Where two lengths of a conveyor's side rail meet, the strips that close the rails leave a gap. This part hides it, and comes off when the conveyor is taken apart for transport. Sizes are from the joint and the rail's underside.

- Rail: 120 mm high, 25 mm wide. Its top and underside each have a groove 3 mm wide and 0.8 mm deep, 4 to 7 mm in from the outer face.
- Each rail's outer face has a hole 4.5 mm wide and 3 mm deep, 7 mm from the joint and 12 mm up.
- The strips bulge 5.6 mm from the rail at mid-height. Some have a plug opening that reaches 47 mm from the joint.
- Cartons are slid off sideways over the rail. The belt's face is 2 mm above the rail, and nothing may stand higher.
- Dry hall with cardboard dust.
- Four to a conveyor, 1,200 a year.

This is a thin clip with barbs and pegs, needed 1,200 times a year, so it is moulded in ABS, which is springy enough to snap on.

It is 105 mm long and laps the plug opening by 5.5 mm at each end. The 1.5 mm wall starts 1 mm off the rail and bows out by 6 mm, which takes it over the strips' bulge.

Two arms reach over the rail's top and underside. They are only 1.2 mm thick, because the upper one has to stay within the 2 mm below the belt's face. Barbs 8 mm long and 0.6 mm deep sit at the ends of the arms' length, so each rail is gripped above and below.

The grooves run along the rail and can't stop the cover from sliding. Two 4 mm pegs do that: one enters each rail by 2.5 mm. They are cored to 2.3 mm, right down to the wall, so that no thick lump leaves a sink mark outside. The arms have 1° of draft.

The model, in build123d:

```python
"""Joint cover."""

from functools import cache
from math import radians, tan
from build123d import *

NEAR, FAR = SIDES = (-1, 1)
TAIL, HEAD = ENDS = (-1, 1)
RAIL_W = 25
RAIL_H = 120
CLIP_GROOVE_Y = 19.5
CLIP_GROOVE_W = 3
BARB, BARB_L, SNAP_PLAY = 0.6, 2, 0.05
COVER_L, COVER_T, COVER_ARM_T, COVER_BULGE = 105, 1.5, 1.2, 6  # the upper arm lies below the belt's face
COVER_BARB_L, ROOT_R = 8, 0.8  # ROOT_R rounds the inside corners of mouldings
COVER_CATCH_Y = CLIP_GROOVE_Y + CLIP_GROOVE_W / 2 - SNAP_PLAY
COVER_PEG_DX = 7
COVER_PEG_H = 12
COVER_PEG_D, COVER_PEG_L, COVER_PEG_IN, COVER_PEG_CORE = 4, 6.5, 2.5, (2.3, 5.8)  # cored down to the wall
DRAFT = 1


def side_plane(y):
    """The x-z plane at y; it extrudes toward -y."""
    return Plane.XZ.offset(-y)


def outline(points, plane=Plane.XZ, radius=0):
    """A closed outline. radius rounds all its corners; a third number in a point rounds that one."""
    with BuildSketch(plane) as sketch:
        with BuildLine():
            Polyline(*(point[:2] for point in points), close=True)
        make_face()
        if radius:
            fillet(sketch.vertices(), radius)
        for u, v, corner in (point for point in points if len(point) == 3):
            fillet(sketch.vertices().sort_by_distance((u, v))[0], corner)
    return sketch.sketch


def rail_clip(length):
    """A bowed cover over rail and strip; barbs at its ends catch in the rail's grooves, and two pegs enter the rail's face. Its z = 0 is the rail's middle."""
    half, root, catch, tip = RAIL_H / 2, RAIL_W + 1, COVER_CATCH_Y, COVER_CATCH_Y - BARB_L
    lean, back, top = (root - tip) * tan(radians(DRAFT)), root + COVER_T, half + COVER_ARM_T
    with BuildPart() as part:
        with BuildSketch(Plane.YZ) as sketch:
            with BuildLine():
                ThreePointArc((root, -half), (root + COVER_BULGE, 0), (root, half))
                ThreePointArc((back, -top), (back + COVER_BULGE, 0), (back, top))
                for s in SIDES:
                    Polyline((root, s * half), (tip, s * (half + lean)), (tip, s * (top + lean)), (back, s * top))
            make_face()
            fillet(sketch.vertices().group_by(Axis.X)[-2], ROOT_R)
            fillet(sketch.vertices().group_by(Axis.X)[-1], COVER_T)
        extrude(amount=length / 2, both=True)
        for d, height, taper, mode in ((COVER_PEG_D, COVER_PEG_L, -DRAFT, Mode.ADD), (*COVER_PEG_CORE, DRAFT, Mode.SUBTRACT)):
            with BuildSketch(side_plane(RAIL_W - COVER_PEG_IN)), Locations(*((e * COVER_PEG_DX, COVER_PEG_H - half) for e in ENDS)):
                Circle(d / 2)
            extrude(amount=-height, taper=taper, mode=mode)
        for s in SIDES:
            barb = [(tip, s * (half + lean)), (catch, s * (half - BARB)), (catch, s * (half + 1)), (tip, s * (half + 1))]
            for e in ENDS:
                extrude(outline(barb, Plane.YZ.offset(e * (length - COVER_BARB_L) / 2)), COVER_BARB_L / 2, both=True)
    return part.part


@cache
def make_joint_cover():
    return rail_clip(COVER_L)


result = make_joint_cover()
```
